- Housing of a 92 mm axial fan that blows through a heatsink.
- Standard outside: 92 x 92 x 25 mm, holes 82.5 mm apart for 4 mm rivets. A guard goes on the front, a sheet carrier on the rear.
- Datum: centre of the rear face; air leaves there.
- Impeller: 86 mm diameter, 6.5 to 23.6 mm forward of the datum, 3,800 rpm, seven blades.
- Motor: its bearing tube, 7.9 mm diameter and 14 mm long from the datum, is bonded in. A 31 mm circuit board sits 5 mm forward.
- Four wires of 1.6 mm run from the board to the outside and must never touch the rotor. A cable tie, 2.5 mm wide and 1 mm thick, holds them to a strut 36 mm from the axis.
- Must not feed a flame.
- 50,000 a year.

Glass-filled, flame-retardant PBT suits a stiff moulding with a bearing seat in it. Two mould halves part at the struts, and four slides form the space between the flanges.

The throat's radius is 43.8 mm at its narrowest, so the blade tips run with 0.8 mm of clearance, opening to about 1.1 mm with the draft. Four struts, 3.2 mm wide, carry the motor seat at the rear. They end 2.5 mm short of the rotor, and seven blades never pass four struts in step.

The bearing tube sits in an 8 mm bore through a 12 mm boss, 14 mm high. The bore is moulded small and reamed, because draft would tilt the motor.

The wires leave through a gap in the seat and run beside one strut, where two small fingers keep them off the rotor. The fingers end 30.5 mm from the axis; from there to the rim the cable tie must hold the wires, as slack could otherwise bow into the blades. The tie's strap passes 1.5 mm behind the rotor. The 4 mm flanges have shallow pockets, which even out the walls.

The part in FreeCAD (millimetres):

```python
"""Fan frame. Its rear face lies on z = 0; the air flows toward -z."""

from math import atan2, degrees, radians, sqrt, tan
import FreeCAD as App
import Part
from FreeCAD import Vector

FAN = 92
FAN_T = 25
FAN_HOLES = 82.5
FAN_HOLE = 4.3
FAN_CORNER_R = 4.5
FLANGE_T, DRAFT = 4, 1
THROAT_R, MOUTH_R, MOUTH_FLAT, BARREL_R, FLARE_R, FLARE_H = 43.8, 46.5, 89, 45.6, 48, 6
POCKET_DEPTH, POCKET_RIM, POCKET_R, BOSS_R, RIB_W = 1.8, 1.5, 48.3, 3.9, 1.4
NOTCH_X, NOTCH_W, NOTCH_H, NOTCH_SLIT = -28.5, 5, 2.8, 1.8
DISH_R, DISH_WALL, SPOKE_W, SPOKE_ANGLE = 18, 1.8, 3.2, 58  # motor seat and struts
TUBE_D = 8
TUBE_BOSS_D = 12
TUBE_BOSS_H = 14
LEAD_OFFSET = 4
LEAD_SLOT = 4
LEAD_GAP, FINGER_RS, FINGER_W, FINGER_T = (11, 20), (22, 29), 3, 1.2  # the lead leaves the dish through a gap; fingers, and a tie round the strut, keep it off the rotor
LEAD_ANGLE = SPOKE_ANGLE + 180


def turned(body, angle):
    """The body turned about Z."""
    return body.rotated(Vector(0, 0, 0), Vector(0, 0, 1), angle)


def revolved(points):
    """A solid of revolution about Z from its (radius, z) profile."""
    wire = Part.makePolygon([Vector(r, 0, z) for r, z in points + points[:1]])
    return Part.Face(wire).revolve(Vector(0, 0, 0), Vector(0, 0, 1), 360)


def bar(points, x, length):
    """A bar along X, starting at x, from its (y, z) profile."""
    wire = Part.makePolygon([Vector(x, y, z) for y, z in points + points[:1]])
    return Part.Face(wire).extrude(Vector(length, 0, 0))


def fillet_ring(body, ring_r, r):
    """Fillet the circular edges of radius ring_r."""
    edges = [e for e in body.Edges
             if not e.Degenerated and isinstance(e.Curve, Part.Circle) and abs(e.Curve.Radius - ring_r) < 0.01]
    return body.makeFillet(r, edges)


def fillet_uprights(body, r):
    """Fillet the edges parallel to Z."""
    return body.makeFillet(r, [e for e in body.Edges if abs(e.tangentAt(e.FirstParameter).z) > 0.99])


def fan_envelope():
    """A flared barrel between two square flanges, which grow thinner toward their rims."""
    far, front = FAN * 0.75, FAN_T - FLANGE_T
    thin = (far - FLARE_R) * tan(radians(DRAFT))
    barrel = revolved([(0, 0), (far, 0), (far, FLANGE_T - thin), (FLARE_R, FLANGE_T), (BARREL_R, FLANGE_T + FLARE_H),
                       (BARREL_R, front - FLARE_H / 2), (FLARE_R, front), (far, front + thin), (far, FAN_T), (0, FAN_T)])
    barrel = fillet_ring(barrel, FLARE_R, 0.8)  # where the flares meet the flanges
    square = fillet_uprights(Part.makeBox(FAN, FAN, FAN_T, Vector(-FAN / 2, -FAN / 2, 0)), FAN_CORNER_R)
    return barrel.common(square)


slope, front = tan(radians(DRAFT)), FAN_T - FLANGE_T
flat, wide = MOUTH_FLAT / 2, MOUTH_FLAT / 2 + FAN_T * slope
flats = bar([(-wide, FLANGE_T - FAN_T), (wide, FLANGE_T - FAN_T), (flat, FLANGE_T),
             (wide, FLANGE_T + FAN_T), (-wide, FLANGE_T + FAN_T), (-flat, FLANGE_T)], -FAN, 2 * FAN)
flats = flats.common(turned(flats, 90))
bore = revolved([(0, 0), (MOUTH_R, 0), (THROAT_R, FLANGE_T), (THROAT_R + (FAN_T - FLARE_H - FLANGE_T) * slope, FAN_T - FLARE_H),
                 (MOUTH_R, FAN_T), (0, FAN_T)])
bore = turned(bore, SPOKE_ANGLE).common(flats)  # the seam lies under a strut

# one pocket, between the rim, a screw boss, a diagonal rib and the barrel; then all eight
rim, hole, rib = FAN / 2 - POCKET_RIM, FAN_HOLES / 2, RIB_W / sqrt(2)
corners = [Vector(rib, 0, 0), Vector(rim, 0, 0), Vector(rim, hole, 0), Vector(hole + rib, hole, 0), Vector(rib, 0, 0)]
pocket = Part.Face(Part.makePolygon(corners)).extrude(Vector(0, 0, POCKET_DEPTH))
pocket = pocket.cut(Part.makeCylinder(POCKET_R, POCKET_DEPTH))
pocket = pocket.cut(Part.makeCylinder(BOSS_R, POCKET_DEPTH, Vector(hole, hole, 0)))
pocket = fillet_uprights(pocket, 0.7)
pair = (pocket, pocket.mirror(Vector(0, 0, 0), Vector(1, -1, 0)))
pockets = [turned(p, angle) for p in pair for angle in (0, 90, 180, 270)]

frame = fan_envelope().cut(bore)

# struts
strut_foot = SPOKE_W / 2 - FLANGE_T * tan(radians(2 * DRAFT))
strut = bar([(-strut_foot, 0), (strut_foot, 0), (SPOKE_W / 2, FLANGE_T), (-SPOKE_W / 2, FLANGE_T)],
            -(MOUTH_R + 1), 2 * (MOUTH_R + 1))
for angle in (SPOKE_ANGLE, SPOKE_ANGLE + 90):
    frame = frame.fuse(turned(strut, angle))
frame = frame.cut(Part.makeCylinder(DISH_R - 1, FLANGE_T))

# motor seat: a dish round the boss for the bearing tube
dish = revolved([(TUBE_D / 2, 0), (DISH_R - 0.2, 0), (DISH_R, FLANGE_T), (DISH_R - DISH_WALL, FLANGE_T), (DISH_R - DISH_WALL - 0.1, DISH_WALL),
                 (TUBE_BOSS_D / 2, DISH_WALL), (TUBE_BOSS_D / 2 - TUBE_BOSS_H * slope, TUBE_BOSS_H), (TUBE_D / 2, TUBE_BOSS_H)])
dish = fillet_ring(dish, DISH_R - DISH_WALL - 0.1, 0.6)  # foot of the dish's wall
dish = fillet_ring(dish, TUBE_BOSS_D / 2, 0.8)  # foot of the boss
dish = turned(dish, LEAD_ANGLE + degrees(atan2(LEAD_OFFSET, DISH_R)))  # the wall's seam lies in the lead's gap
frame = frame.fuse(dish)

for level in (0, FAN_T - POCKET_DEPTH):
    for p in pockets:
        frame = frame.cut(p.translated(Vector(0, 0, level)))
for x in (-hole, hole):
    for y in (-hole, hole):
        frame = frame.cut(Part.makeCylinder(FAN_HOLE / 2, FAN_T, Vector(x, y, 0)))

# cable notch
slit_h = POCKET_RIM + 1
slit = Part.makeBox(NOTCH_SLIT, 2 * slit_h, FLANGE_T, Vector(NOTCH_X - NOTCH_SLIT / 2, -FAN / 2 - slit_h, front))
notch = Part.makeBox(NOTCH_W, NOTCH_H, FLANGE_T, Vector(NOTCH_X - NOTCH_W / 2, -FAN / 2 + POCKET_RIM, front))
frame = frame.cut(slit.fuse(notch))

# the lead's way out
way_h = FLANGE_T - 0.5
way_foot = (LEAD_SLOT + 0.4) / 2
way_top = way_foot - way_h * tan(radians(3 * DRAFT))
way_out = bar([(LEAD_OFFSET - way_foot, 0), (LEAD_OFFSET + way_foot, 0),
               (LEAD_OFFSET + way_top, way_h), (LEAD_OFFSET - way_top, way_h)], POCKET_R - 6, 12)
gap = Part.makeBox(LEAD_GAP[1] - LEAD_GAP[0], LEAD_SLOT, FLANGE_T, Vector(LEAD_GAP[0], LEAD_OFFSET - LEAD_SLOT / 2, 0))
fingers = [
    Part.makeBox(FINGER_W, LEAD_OFFSET + LEAD_SLOT / 2, FINGER_T, Vector(r - FINGER_W / 2, 0, FLANGE_T - FINGER_T))
    for r in FINGER_RS
]
for tool in (way_out, gap):
    frame = frame.cut(turned(tool, LEAD_ANGLE))
for finger in fingers:
    frame = frame.fuse(turned(finger, LEAD_ANGLE))

result = frame.removeSplitter()
Part.show(result)
```
